Each end of a robot's upper arm needs a piece that joins the arm's tube to a joint housing. The housing has a recess 111 mm across and 5.5 mm deep; its floor is the datum. In the floor are ten M4 threads on a 100 mm circle, every 30° except at 0° and 180°, and an M3 locating screw comes in radially at 0°, 2.5 mm above it. The aluminium tube is 86 mm outside and bored to 76 mm for 32 mm; it starts level with the housing's rim and has a keyway at 0°, 3 mm wide and 1.2 mm deep. Peak bending is 316 N m, when the joint's brake catches the arm at its highest friction; the motor alone gives 207. The M4 heads must be reached from the tube's side, and the middle stays open by at least 40 mm for wires. Yearly need: 4,000.

The tube is thin aluminium, so I bond it instead of welding, which would soften and warp it. The flange is turned from thick 6061-T6 tube, close to its final bore of 60 mm.

A disc of 110.9 mm fills the recess and is 5.5 mm thick, so its back is level with the housing's rim and gives the tube a flat stop. The 7 mm screw heads clear the tube by 3.5 mm. Peak bending loads the disc with 70 N a millimetre at the spigot, 12 mm inside the screws: 6 × 70 × 12 / 5.5² = 167 MPa, under 6061-T6's yield of at least 240 MPa.

The spigot is 75.9 mm across and 30 mm long, which leaves 0.05 mm of glue a side. If the glue alone took the bending, its shear would be 316,000 / (π × 37.95² × 29) = 2.4 MPa. A 3 mm cross hole at 0° holds a pin for the keyway, so the arm's two ends line up.

The part in build123d (millimetres):

```python
"""Upper arm flange.

The floor of the housing's recess lies at z = -78, and the tube stands above it; 0 degrees is +x.
Size and Large list a whole joint: the flange takes only face, mouth, pilot_r, coupling_r and screw from them.
"""

import math
from functools import cache
from build123d import *

LOOSE_FIT = 0.1
GEAR_FIT = 0.01  # of the pilots that centre the gear's three parts on each other
PRESS, BEARING_PRESS = 0.02, 0.01
BOND = 0.1  # glue gap on the diameter
RECESS = 5.5  # a flange enters the next piece so far
LOCATING = 2.5  # locating screw behind the flange's face
COUPLING_ANGLES = [a for a in range(0, 360, 30) if a % 180]
SPANNER_GAP = 5  # between a joint and the next piece
INNER_SEAL_WIDTH = 3
PLATE = 6
PILOT = 2.5
WAVE = 1.5  # working height of the bearing's wave spring
TUBE_STEP = 0.5
CAM_HUB = 6
GEAR_SINK = 3
BOARD = 1.6
ENCODER_BOARD = 2
NUT = 2.4
ENCODER_Z = 15
DISC, DISC_GAP = 1.5, 1.3  # a code disc faces each side of the encoder board, 0.4 off its sensor
MOTOR_DISC_Z, OUTPUT_DISC_Z = ENCODER_Z - DISC_GAP - DISC, ENCODER_Z + ENCODER_BOARD + DISC_GAP
SHIM = 0.6  # under each disc a pack of 0 to 1.2, chosen by measure in steps of 0.1, sets that gap within 0.1
DISC_SPIGOT = 2.5
HUB_TOP, TUBE_TOP = MOTOR_DISC_Z - SHIM, OUTPUT_DISC_Z + DISC + NUT
DRIVER_Z = 25
PITCH = {2.5: 0.45, 3: 0.5, 4: 0.7, 5: 0.8, 6: 1, 8: 1.25, 10: 1.5, 16: 2}
CLEAR = {2.5: 2.9, 3: 3.4, 4: 4.5, 5: 5.5, 6: 6.6, 8: 9, 10: 11}


class Size:
    """Levels and radii that follow from a joint's own sizes."""

    def __init__(self):
        self.land = self.rim - RECESS  # the side face
        self.face = self.land - self.reach  # the output flange's face
        self.mouth = self.face + RECESS  # where the next piece's rim lies
        self.back = self.face + 7  # screw heads bear here on the joint's own output flange; on this one they bear at mouth
        self.ring_face = self.mouth + SPANNER_GAP
        self.inner = self.spline + self.spline_width  # output bearing, inner ring
        self.roller_thread = 3 * self.screw + 1
        self.front = self.brim + self.brim_width  # front plate
        self.front_bearing = self.front + 1
        self.snap_z = self.front_bearing + self.bearing_width + 0.05
        self.cam_hub, self.set_screw_z = self.inner + CAM_HUB, self.inner + CAM_HUB / 2
        self.cam_hub_r = self.cam_screw_r + 3
        self.deck = self.top - PLATE  # the rear plate's seat
        self.rear_bearing = self.top - PILOT - WAVE - self.bearing_width
        self.tube_seat, self.disc_seat, self.tube_end = self.spline - 1.5, self.top + OUTPUT_DISC_Z - SHIM, self.top + TUBE_TOP  # the wire tube's shoulders and its end
        self.tube_neck_r = self.tube_d / 2 - TUBE_STEP
        self.tube_thread = self.tube_end - NUT - SHIM - 0.2
        self.nose = self.spline + INNER_SEAL_WIDTH + 0.2  # of the motor shaft
        self.board_top = self.top + DRIVER_Z + BOARD
        self.shaft_r = self.bearing_bore / 2
        self.end_r, self.journal_r = self.shaft_r - 0.5 + PRESS / 2, self.shaft_r + BEARING_PRESS / 2
        self.nose_r = self.shaft_r - 0.5 - GEAR_FIT / 2  # centres the wave generator
        self.tail = self.top + HUB_TOP - DISC_SPIGOT - 0.1
        self.hub_r = self.shaft_r + 2.5  # the brake star's seat and the nut's thread
        self.star_bore = 2 * self.hub_r + 0.2
        self.clutch_r = self.shaft_r + 7  # hub, washers and nut
        self.nut_flats, self.tube_nut_flats = self.bearing_bore + 11, self.tube_d + 2
        self.root_r, self.pin_r = self.shaft_r + 7.5, self.shaft_r + 14
        self.lead_r = (self.stator_r - self.stator_rim + self.gap_r + 1.3) / 2
        self.board_hole = self.tube_d + 3
        self.notch_x = self.sleeve_r
        self.gear_angles = [self.gear_start + 360 * k / self.gear_screws for k in range(self.gear_screws)]
        self.output_angles = [self.gear_start + 360 * k / self.output_screws for k in range(self.output_screws)]
        self.spline_angles = [self.gear_start + 180 / self.output_screws + a for a in (0, 180)]


class Large(Size):
    name = "Large"
    reach, rim, edge = 140.5, 68, -63.5  # axis to axis; the branch's rim; the barrel's output edge
    barrel_r, neck_r, wall_r, blend, arch = 59.5, 58, 56.3, 3, 28
    lip, cap_top, cap_wall, cap_edge = 47.5, 84, 2.5, 4.5
    crown_r, crown_x, step_r, step = 54.5, 2.4, 53, 6.5
    pilot_r, coupling_r, screw, coupling_length, keyhole = 55.5, 50, 4, 14, 8.5
    side_rings, ring_wall = (18.5, 43), 1.3
    # size 25 hat gear and its crossed roller bearing
    ratio, gear_r, gear_circle_r, gear_screws, gear_start, gear_length = 121, 55, 50, 12, 0, 40
    pitch_r, spline_r, output_r, output_screws, output_length = 31.75, 42.5, 38.5, 16, 25
    spline, spline_width, outer, brim, brim_width = -69, 10, -58, -38, 3
    cam_screw_r, cam_sink, relief = 17, GEAR_SINK, -70.5  # the wave generator's screws, and the room before them in the output flange
    roller_bore_r, roller_r, roller = 34, 44, 4
    web, web_wall = -30, 7
    # motor 85 x 18
    stator_r, stator_rim, gap_r, rotor_bore_r, stack, stack_length, winding = 42.5, 2.2, 31.5, 25.5, 1, 18, 5.5
    sleeve_r, rib_r, lead_way_r, lead_hole, lead_bore, lead_shank = 46, 51, 36, 10, 7.8, 9
    bearing_bore, bearing_d, bearing_width, bearing_ring, seal_d, plate_hub_r = 25, 37, 7, 28.8, 40, 23.5
    snap, snap_wall, snap_groove, spring_bore, spring_sheet, spring_force = 1.5, 2.3, 0.6, 30.6, 0.4, 60
    # At a friction of 0.15 the brake slips at 189 N m at the joint; oiled (0.10) at 126, over the loaded, level arm's 112; at 0.25 at 316, under the coupling's 375.
    slip_waves, slip_sheet, slip_force, slip_free = 4, 0.4, 300, 3
    disc_d, sensor_r, pole, sensor = 34.5, 13.48, 1.5, "iC-MU150"  # the sensor's maker gives these
    tube_d, tube_bore, tail_bush, tube_plate_r, tube_screw_r, bush_bore = 18, 15, 10, 19, 14.5, 4.1
    top, plate_r, post_r = 38, 54.5, 50
    star_r, encoder_y = 25, 27.5
    standoffs = ((-44, -14), (-12, -46), (48, -10))  # the wires are tied to the last
    # on the driver board, x, y and the way each faces: power at the side and at the centre, bus at the side and at the centre, motor, brake, encoders, programming
    sockets = dict(J1=(35, 0, 0), J2=(-25, 25, -45), J3=(39, 15, 0), J4=(17, 20, 0), J5=(-14, -27.5, 0), J6=(8, 42, 60), J7=(-38, 16, 180), J8=(0, 49.2, 90))


LARGE = Large()
UPPER_TUBE_D, UPPER_TUBE_WALL = 86, 5
UPPER_BORE_R = 30
SPIGOT = 30  # bonded into a tube
KEY_D = 3


def polar(r, angle, z=0):
    return r * math.cos(math.radians(angle)), r * math.sin(math.radians(angle)), z


def circle_of(r, angles, z=0, down=False):
    """Places on a bolt circle, with z up or down."""
    return [Pos(*polar(r, a, z)) * Rot(180 * down, 0, 0) for a in angles]


def radial(r, angle, z):
    """A place on a round wall, with z pointing outward."""
    return Rot(0, 0, angle) * Pos(r, 0, z) * Rot(0, 90, 0)


def section(*corners):
    """Half section for a revolve: corners are (r, z), or (r, z, chamfer)."""
    points = []
    for k, corner in enumerate(corners):
        here = Vector(corner[0], 0, corner[1])
        if len(corner) == 2:
            points.append(here)
        else:
            for other in (corners[k - 1], corners[(k + 1) % len(corners)]):
                points.append(here + (Vector(other[0], 0, other[1]) - here).normalized() * corner[2])
    return Face(Wire.make_polygon(points))


def drilled_depth(size, depth):
    return depth + 2 * PITCH[size]


@cache
def tapped(size, depth):
    """A blind tapped hole below z = 0, with its drilled run-out and point."""
    core, end = (size - PITCH[size]) / 2, -drilled_depth(size, depth)
    with BuildPart() as hole:
        revolve(section((0, 0), (size / 2, 0), (size / 2, -depth), (core, -depth), (core, end), (0, end - core * math.tan(math.radians(20)))), Axis.Z)
    return hole.part


LOCATING_THREAD = 5.5


def locating_thread(s):
    return radial(s.pilot_r, 0, s.face + LOCATING) * tapped(3, LOCATING_THREAD)


UPPER_SPIGOT_R = (UPPER_TUBE_D - BOND) / 2 - UPPER_TUBE_WALL
UPPER_KEY = radial(UPPER_SPIGOT_R, 0, LARGE.mouth + SPIGOT / 2)


@cache
def make_upper_arm_flange():
    s = LARGE
    pilot, spigot, bore = s.pilot_r - LOOSE_FIT / 2, UPPER_SPIGOT_R, UPPER_BORE_R
    with BuildPart() as flange:
        revolve(section((bore, s.face, 1), (pilot, s.face, 0.5), (pilot, s.mouth), (spigot, s.mouth), (spigot, s.mouth + SPIGOT, 1), (bore, s.mouth + SPIGOT, 1)), Axis.Z)
        with Locations(*circle_of(s.coupling_r, COUPLING_ANGLES, s.face)):
            Hole(CLEAR[s.screw] / 2)
        with Locations(UPPER_KEY):
            Hole(KEY_D / 2, spigot - bore + 1)
        add(locating_thread(s), mode=Mode.SUBTRACT)
    return flange.part


result = make_upper_arm_flange()
```
